Datum: underside of the wedge z = 0, piston axis, raised position (jaws closed).
- Turns a piston's 14 mm downward stroke into 10 mm outward on each of two opposite jaws, and pulls them back.
- Jaw slots: 14.4 wide, leaning outward 35.5° from z, outer faces through x ±16.06 at z 0. Lips 3.25 thick stand 4.1 behind those faces, 7.4 apart.
- Guide bush: 12 bore, z 6.6 to 14.6, with a rod seal above it.
- Piston: 12 mm seat, 2 deep, its floor at z 33.3. An M6 screw comes through it from above and reaches 12.3 below that floor; air must not leak along it.
- Free height: roof at z 6.6, plate at z -14.3.
- 1,300 N down and 1,220 N up at 7 bar. One blocked jaw may take it all.
- Greased for life; 300 a year.

Wedge and stem are one piece, so no joint sits in the bending path. It is turned from bar to 40 mm over the hooks, and the sloping faces are milled on an angle plate. Hooks and stem slide under load, so 16MnCr5 is case hardened and ground.

Each hook has a flange 14 mm wide and 4 mm thick on a 7 mm web. With one jaw blocked, 1,220 N / sin 35.5° = 2,100 N pulls on two strips of 3.3 x 7.9 mm: 40 MPa, which hardened steel carries.

The hooks stand far out on purpose. With the jaws open, a blocked jaw pushes up to 1,300 N / tan 35.5° = 1,820 N sideways, 17.4 mm below the bush: 32 N·m. The upward reaction, 1,300 N at 18.3 mm from the axis, gives 24 N·m the other way, so 8 N·m of bending is left. When the piston pulls up instead, 13 N·m is left. Nearly closed, up to 20 N·m remains: 120 MPa in the stem. A wheel can't grind a sharp corner where the stem meets the wedge, and hardened steel would crack there first. So the stem runs into the wedge with a 0.4 mm radius. With the wedge raised, the bush's 0.3 mm chamfer clears it by 0.2 mm, and the peak is about 300 MPa, which the hardened steel carries.

The stem is 11.96 mm in the 12 mm bush. Its end has 14 mm of M6 thread and a recess for an O-ring that seals the screw hole.

The model, in build123d:

```python
"""Wedge hook. It is built from the brief's datum; ROOF_Z, WEDGE_Z, GLAND_Z, BOSS_Z and PISTON_Z count from a level 16 mm below it."""

from math import atan2, cos, degrees, radians, sin, tan
from build123d import *

DOWN = (0, 0, -1)
STANDING = (Align.CENTER, Align.CENTER, Align.MIN)
SIDES = (1, -1)
G18 = 9.73  # G1/8 pipe thread, ISO 228
PITCH = {2: 0.4, 2.5: 0.45, 3: 0.5, 4: 0.7, 5: 0.8, 6: 1.0, G18: 0.907}
TAP_DRILL = {2.5: 2.05, 3: 2.5, 4: 3.3, 5: 4.2, 6: 5.0, G18: 8.8}
DRILL_POINT = 140
LEAD = 0.3
RING_GROOVE = 1.9
FINE_GLAND = 0.75
ROOF_Z = 22.6
GUIDE_LEAD = 0.4  # lead-in at the hooks' tips
JAW_STROKE = 10
PISTON_STROKE = 14
SLOPE = degrees(atan2(JAW_STROKE, PISTON_STROKE))
WEDGE_Z, WEDGE_H, WEDGE_W, WEDGE_D, WEDGE_TOE = 16, 6.4, 14, 40, 16
HOOK_T = 4
LIP_T = 3.5
WEB_W = 7
STEM_D, STEM_PLAY, STEM_THREAD, STEM_LEAD, STEM_SEAT, STEM_GLAND_D = 12, 0.04, 14, 0.6, 2, 8.6
STEM_ROOT_R = 0.4  # where the stem meets the wedge; the chamfer of the bush clears it
BUSH_L = 8
GLAND_LIP = 0.8
GLAND_Z = ROOF_Z + BUSH_L + RING_GROOVE / 2
BOSS_Z = GLAND_Z + RING_GROOVE / 2 + GLAND_LIP
PISTON_Z = 38.6
PISTON_RECESS = BOSS_Z + PISTON_STROKE - PISTON_Z
STEM_L = PISTON_Z + PISTON_RECESS + STEM_SEAT - WEDGE_Z - WEDGE_H


def bore(spots, way, d, depth, lead=0.0, point=False):
    """Cuts flat-bottomed holes from the piece being built, with a 45 degree lead-in or countersink."""
    with Locations(*[Plane(spot, z_dir=way) for spot in spots]):
        Cylinder(d / 2, depth, align=STANDING, mode=Mode.SUBTRACT)
        if lead:
            Cone(d / 2 + lead, d / 2, lead, align=STANDING, mode=Mode.SUBTRACT)
        if point:
            with Locations((0, 0, depth)):
                Cone(d / 2, 0, d / 2 / tan(radians(DRILL_POINT / 2)), align=STANDING, mode=Mode.SUBTRACT)


def drill(spots, way, d, depth, lead=0.0):
    bore(spots, way, d, depth, lead, point=True)


def drilled_depth(d, thread):
    """A tap drill goes two pitches past the thread."""
    return thread + 2 * PITCH[d]


def tap(spots, way, d, thread, lead=0.0):
    drill(spots, way, TAP_DRILL[d], drilled_depth(d, thread))
    bore(spots, way, d, thread, lead)


def outline(*points):
    """A face through corner points, whichever way round they run."""
    turn = sum(a[0] * b[1] - a[1] * b[0] for a, b in zip(points, points[1:] + points[:1]))
    with BuildSketch() as sketch:
        Polygon(*(points if turn > 0 else points[::-1]), align=None)
    return sketch.sketch


def turned(*points, mode=Mode.ADD):
    """Revolves a profile of (radius, height) points about z."""
    revolve(Plane.XZ * outline(*points), Axis.Z, mode=mode)


def slope_plane(z=0.0, side=1):
    """Square to a hook's slope: x across the wedge, y into it from the sloping face, z up the slope."""
    return Plane((side * WEDGE_TOE, 0, z), x_dir=(0, side, 0), z_dir=(side * sin(radians(SLOPE)), 0, cos(radians(SLOPE))))


def band(x0, x1, y0, y1):
    return outline((x0, y0), (x1, y0), (x1, y1), (x0, y1))


r, stem, top = WEDGE_D / 2, (STEM_D - STEM_PLAY) / 2, WEDGE_H + STEM_L
with BuildPart() as wedge:
    turned((0, 0), (r, 0), (r, WEDGE_H - GUIDE_LEAD), (r - GUIDE_LEAD, WEDGE_H), (stem, WEDGE_H), (stem, top - STEM_LEAD), (stem - LEAD, top), (0, top))
    fillet([e for e in wedge.edges().filter_by(GeomType.CIRCLE) if abs(e.center().Z - WEDGE_H) < 0.01 and e.radius < WEDGE_W / 2], STEM_ROOT_R)
    for s in SIDES:
        extrude(band(-WEDGE_D, WEDGE_D, s * WEDGE_W / 2, s * WEDGE_D), WEDGE_H, mode=Mode.SUBTRACT)
        extrude(slope_plane(side=s) * band(-WEDGE_W, WEDGE_W, -WEDGE_H, 0), WEDGE_D, both=True, mode=Mode.SUBTRACT)
        for t in SIDES:
            extrude(slope_plane(side=s) * band(t * WEB_W / 2, t * WEDGE_W, HOOK_T, HOOK_T + LIP_T), WEDGE_D, both=True, mode=Mode.SUBTRACT)
    tap([(0, 0, top)], DOWN, 6, STEM_THREAD)
    bore([(0, 0, top)], DOWN, STEM_GLAND_D, FINE_GLAND)

result = wedge.part
```
